Behind an ocean glider's hull, a folding oil bladder surrounds the tail boom. It needs a core that keeps it centred and stops it sliding forward. Datum: the bladder's middle, on the boom's axis; mm.

- Boom: 25 across. Both ends carry 59 mm flanges, so the part must go on from the side.
- Bladder: a ring with a 64 bore, 35 long each way, 160 across when full. It is slid on afterwards from aft.
- Its oil stem, 14 across, leaves forward, 50 to port.
- A 3.5 mm cable runs forward beside the boom, low on the port side.
- A lower clamp half, 28 long, centred 56 aft, meets this part at the boom's mid-height; two 4.2 mm screws, 19.5 either side, join them.
- The hull begins 86 ahead.
- Flooded with sea water; load under 10 N.
- 30 a year.

Going on from the side means an open underside: a 26 mm slot lets the spool drop over the 25 mm boom. The upper half of a clamp at its aft end then grips the boom. Its ears stop 0.5 mm above the middle, so the screws close on the boom before the halves meet.

The drum is 63.6 mm across, which leaves the 64 mm bladder free to slide on. Its wall is 2.5 mm, plenty for 10 N. A cheek, 112 mm across and 3 mm thick, stands 1 mm ahead of the full bladder and stops it. The lower port quarter of drum and cheek is left out for the cable, and the cheek is cut a further 12 mm up to clear the oil stem.

Clamp, hollow drum and cheek in one piece would be awkward to machine, and 30 a year do not repay a mould. Printed nylon powder makes them together, and PA12 does not corrode.

The model, in build123d:

```python
"""Bladder spool. x is to port, y up and z forward, on the boom's axis; the bladder's middle is at z = 478."""

from collections import namedtuple
from math import radians, tan
from build123d import *

STARBOARD = (0, -1, 0)  # only a name for -y, which is down in this part
BOOM_D = 25
BLADDER_X = 478
BLADDER_L = 35
BLADDER_R = (35, 76)
CHEEK_D, CHEEK_T, CHEEK_X = 112, 3, (BLADDER_X - BLADDER_L - 1, BLADDER_X + BLADDER_L + 1)  # aft and forward of the bladder; this part has the forward cheek, and the lower clamp half the aft one
CLAMP_X, CLAMP_L, CLAMP_EAR, CLAMP_T = 422, 28, 19.5, 6
Bore = namedtuple("Bore", "at way d depth tap thread pitch sink ream flat cone", defaults=(0, 0, 0, 0, False, False, 90))
ON_FLOOR = (Align.CENTER, Align.CENTER, Align.MIN)


def section(outside, inside=None):
    """Half section of a round piece, from rows of (diameter, z) that both rise in z."""
    inside = inside or [(0, outside[0][1]), (0, outside[-1][1])]
    corners = list(dict.fromkeys((d / 2, 0, z) for d, z in [*outside, *inside[::-1]]))
    return Face(Wire.make_polygon(corners))


def drill(holes):
    for hole in holes:
        rows = [(hole.d, 0), (hole.d, hole.depth - (0 if hole.flat else hole.d / 2 / tan(radians(59)))), (0, hole.depth)]
        if hole.tap:
            rows[:1] = [(hole.tap, 0), (hole.tap, hole.thread), (hole.d, hole.thread)]
        if hole.sink:
            rows[:1] = [(hole.sink, 0), (hole.d, (hole.sink - hole.d) / 2 / tan(radians(hole.cone / 2)))]
        cutter = Solid.revolve(section([(rows[0][0], -1), *rows]), 360, Axis.Z)
        add(Plane(hole.at, z_dir=hole.way).location * cutter, mode=Mode.SUBTRACT)


def rod(d, z0, z1, at=((0, 0),), mode=Mode.ADD):
    with Locations(*[(x, y, z0) for x, y in at]):
        Cylinder(d / 2, z1 - z0, align=ON_FLOOR, mode=mode)


def block(x, y, z, mode=Mode.ADD):
    with Locations((x[0], y[0], z[0])):
        Box(x[1] - x[0], y[1] - y[0], z[1] - z[0], align=Align.MIN, mode=mode)


def clamp_half(side):
    """Half a collar round the boom, with its ears; z is the station."""
    ends = (CLAMP_X - CLAMP_L / 2, CLAMP_X + CLAMP_L / 2)
    rod(BOOM_D + 8, *ends)
    block((-CLAMP_EAR - 6, CLAMP_EAR + 6), (-2 * CLAMP_T, CLAMP_T), ends)
    block((-40, 40), sorted((side * 0.5, -side * 40)), ends, Mode.SUBTRACT)


SPOOL_D = 2 * BLADDER_R[0] - 6.4

start, end = CLAMP_X + CLAMP_L / 2, CHEEK_X[1] + CHEEK_T
with BuildPart() as drum:
    rod(SPOOL_D, start + 1, end)
    rod(CHEEK_D, CHEEK_X[1], end)
    rod(SPOOL_D - 5, start + 5, end, mode=Mode.SUBTRACT)
    block((-BOOM_D / 2 - 0.5, BOOM_D / 2 + 0.5), (-CHEEK_D, 0), (start, end), Mode.SUBTRACT)
    for top, station in ((0, start), (12, CHEEK_X[1] - 4)):  # open for the cable and the bladder's stem
        block((0, CHEEK_D), (-CHEEK_D, top), (station, end), Mode.SUBTRACT)
with BuildPart() as spool:
    clamp_half(1)
    drill([Bore((y, CLAMP_T, CLAMP_X), STARBOARD, 4.8, 9) for y in (-CLAMP_EAR, CLAMP_EAR)])
    block((-8, 8), (5, BOOM_D / 2 + 3), (start - 1, start + 2))
    add(drum.part)
    rod(BOOM_D, 0, end, mode=Mode.SUBTRACT)

result = spool.part
```
